Job: the hinge between the platform of a finger-worn haptic device and one of its four folding legs. It bends between 28° and 63° at every stroke, keeps the link's ears in their seats and helps to carry a 3 N sideways swipe. Rigid ears beside it take all thrust.

From the fold line, with y along it:
- Platform side: clamped between plates from 1.2 mm on. Screws of 1.4 mm at 3 mm, y = ±6; the tab ends at 5 mm. Equal tabs lie at right angles around a centre 12.5 mm from the fold.
- Link side: bonded between 18 mm wide plates from 1.2 mm on. Another film starts at 7.45 mm. There may be a 5 mm opening at 7.35 mm.
- The ears stand at |y| = 5.8 to 9 and must not touch the film.

The ears may come out slightly long, and the film mustn't be pulled taut by that. We use 120 a year.

Polyimide film, 0.05 mm thick, bends at every stroke without a crease. It is laser-cut and laminated flat between the plates.

Across the fold it narrows to 11 mm, which leaves 0.3 mm to the ears on each side. The neck runs 0.3 mm in under the plates before the film widens to 18 mm, so the wide panels' edges stay out of the fold.

The bare length is 2.3 mm. That is 0.1 mm more than an even arc at 55°, so ears that are a little long don't stretch it. The price is a tighter bend: a radius of about 1.1 mm and a strain of 0.025 / 1.07 = 2.3 % at 55°, and by my estimate 2.5 % at most.

The tab's 2 mm chamfers keep it off the neighbouring tabs. On the link side it ends at 7.25 mm, 0.2 mm short of the next film, and its end is cut away round the opening.

The model, in FreeCAD:

```python
"""Top film."""

import FreeCAD as App
import Part
from FreeCAD import Vector
from math import cos, radians, sin, tan

CLEAR_D = 1.8
FILM_T = 0.05
LEG_W, LINK, LEG_HOLE_D = 18, 14.7, 5
POSE = 55
TAB_L, TAB_CORNER, SCREW_AT = 5, 2, 3
TAB_PITCH = 12
STACKING_D, STACKING_AT, STACKING_PITCH = 1, 11, 14  # pin holes of the link's plates; they lie past the end of this film and cut nothing from it
FOLD_W = 11
FRAME_GAP = 1.2
TOP_SLACK = 0.1
NECK_LAP, FILM_BUTT = 0.3, 0.2  # the film stays narrow so far into the plates; the gap between top and knee film


def polar(radius, angle):
    return Vector(radius * cos(radians(angle)), 0, radius * sin(radians(angle)))


def pair(x, pitch):
    return [(x, pitch / 2), (x, -pitch / 2)]


def fold_section(flat, leg, turn, thickness, radius):
    """A strip that runs along +X for flat from a fold at the origin, and back for leg, turned up by turn."""
    middle = radius + thickness / 2
    centre = Vector(middle * tan(radians(turn / 2)), 0, middle)
    inside, outside = [
        [Vector(flat, 0, up)]
        + [centre + polar(middle - up, -90 - angle) for angle in (0, turn / 2, turn)]
        + [polar(leg, 180 - turn) + polar(up, 90 - turn)]
        for up in (thickness / 2, -thickness / 2)
    ]
    outside.reverse()
    edges = []
    for side, other in ((inside, outside), (outside, inside)):
        start, first, halfway, last, end = side
        edges += [
            Part.LineSegment(start, first).toShape(),
            Part.Arc(first, halfway, last).toShape(),
            Part.LineSegment(last, end).toShape(),
            Part.LineSegment(end, other[0]).toShape(),
        ]
    return Part.Face(Part.Wire(edges))


def leg_outline(start, end, holes, tip=None):
    """A layer of a tab or link, measured from its fold. Its far end is square or "cut"."""
    side = LEG_W / 2
    if tip == "cut":
        far = [
            (end - TAB_CORNER, -side),
            (end, -side + TAB_CORNER),
            (end, side - TAB_CORNER),
            (end - TAB_CORNER, side),
        ]
    else:
        far = [(end, -side), (end, side)]
    points = [(start, -side)] + far + [(start, side), (start, -side)]
    outline = Part.Face(Part.makePolygon([Vector(x, y, -FILM_T / 2) for x, y in points]))
    layer = outline.extrude(Vector(0, 0, FILM_T))
    for spots, diameter in holes:
        for x, y in spots:
            layer = layer.cut(Part.makeCylinder(diameter / 2, 2, Vector(x, y, -1)))
    return layer


OPENING = [([(LINK / 2, 0)], LEG_HOLE_D)]


def tab_outline(start):
    return leg_outline(start, TAB_L, [(pair(SCREW_AT, TAB_PITCH), CLEAR_D)], "cut")


def upper_outline(start, end):
    return leg_outline(start, end, [(pair(STACKING_AT, STACKING_PITCH), STACKING_D)] + OPENING)


FRAME_NECK = FRAME_GAP + NECK_LAP


def bend_radius(turn, gap, slack=0):
    """Of the middle of a bare film. With no slack it bends evenly from plate to plate; with slack it leaves the plates straight, and bends more tightly between."""
    setback = tan(radians(turn / 2))
    return gap / setback - slack / (2 * setback - radians(turn))


def top_panel():
    return upper_outline(FRAME_NECK, (LINK - FILM_BUTT) / 2)


tab = tab_outline(FRAME_NECK)
link = top_panel()
turn = POSE
gap = FRAME_GAP
slack = TOP_SLACK

neck = gap + 2 * NECK_LAP
link = link.rotated(Vector(0, 0, 0), Vector(0, 1, 0), 180 + turn)
section = fold_section(neck, neck, turn, FILM_T, bend_radius(turn, gap, slack) - FILM_T / 2)
fold = section.translated(Vector(0, -FOLD_W / 2, 0)).extrude(Vector(0, FOLD_W, 0))

result = tab.fuse(fold).fuse(link).removeSplitter()
Part.show(result)
```
